In a module clamp, a swivel lever moves sliding rods in and out. This part connects one lever pin to one rod.

Interfaces:
- Pins are hardened shoulder screws, 9.97 mm in diameter, with 10.25 mm between the seat and the head. On one pin of each lever it is 20.25 mm, shared with a 10 mm cylinder eye.
- Pin centres are 280 mm apart.
- At the rod's end, a wall stands 14 mm beyond the pin centre.
- The lever's pin moves on an arc, so the part swings by just under 3 degrees as the clamp works.
- Load: up to 1.3 kN in tension when closing and 1.5 kN in compression when opening, if a single rod takes everything.

The machine runs indoors on a production line. Make 240 a year.

A straight bar with two holes is enough. I saw it from bright S235 flat, 20 × 10 mm, whose drawn faces are smooth enough to run between lever and screw head without milling. The 10 mm thickness leaves 0.25 mm of end play under each head.

Beside each pin, 100 mm² of steel remains, so 1.5 kN gives 15 MPa. In compression the bar would buckle only at about 44 kN.

Both holes are reamed to 10.02 mm in one jig. That sets their distance and keeps the play at each pin to 0.05 mm, which matters because the links decide where the clamp closes. The ends reach 12 mm past the pin centres, leaving 2 mm to the wall at the rod. Square-sawn ends clear it through the small swing, so they need no rounding.

CAD program (FreeCAD, mm):

```python
"""Clamp link."""

import math
import FreeCAD as App
import Part
from FreeCAD import Vector

X = Vector(1, 0, 0)
LEVER_R = 55
CLAMP_STROKE = 70
LEVER_TURN = 2 * math.degrees(math.asin(CLAMP_STROKE / 2 / LEVER_R))  # from shut, where the cylinders are fully in and locked, to open
LINK_ARM = App.Rotation(Vector(0, 0, 1), -LEVER_TURN / 2).multVec(X * LEVER_R)
BAR_T = 10
BAR_END = 12
LINK_PIN = 10
ROD_DX = 45
HOOK_RAIL_IN = 724
KNUCKLE_END = 34
ROD_L = 445
KNUCKLE_Y = HOOK_RAIL_IN - ROD_L - KNUCKLE_END
LINK_WAY = Vector(ROD_DX, KNUCKLE_Y, 0) - LINK_ARM
LINK_L = LINK_WAY.Length

between = LINK_L
pin = LINK_PIN

part = Part.makeBox(between + 2 * BAR_END, 2 * pin, BAR_T, Vector(-BAR_END, -pin, 0))
for x in (0, between):
    part = part.cut(Part.makeCylinder((pin + 0.02) / 2, BAR_T + 2, Vector(x, 0, -1)))

result = part
Part.show(result)
```
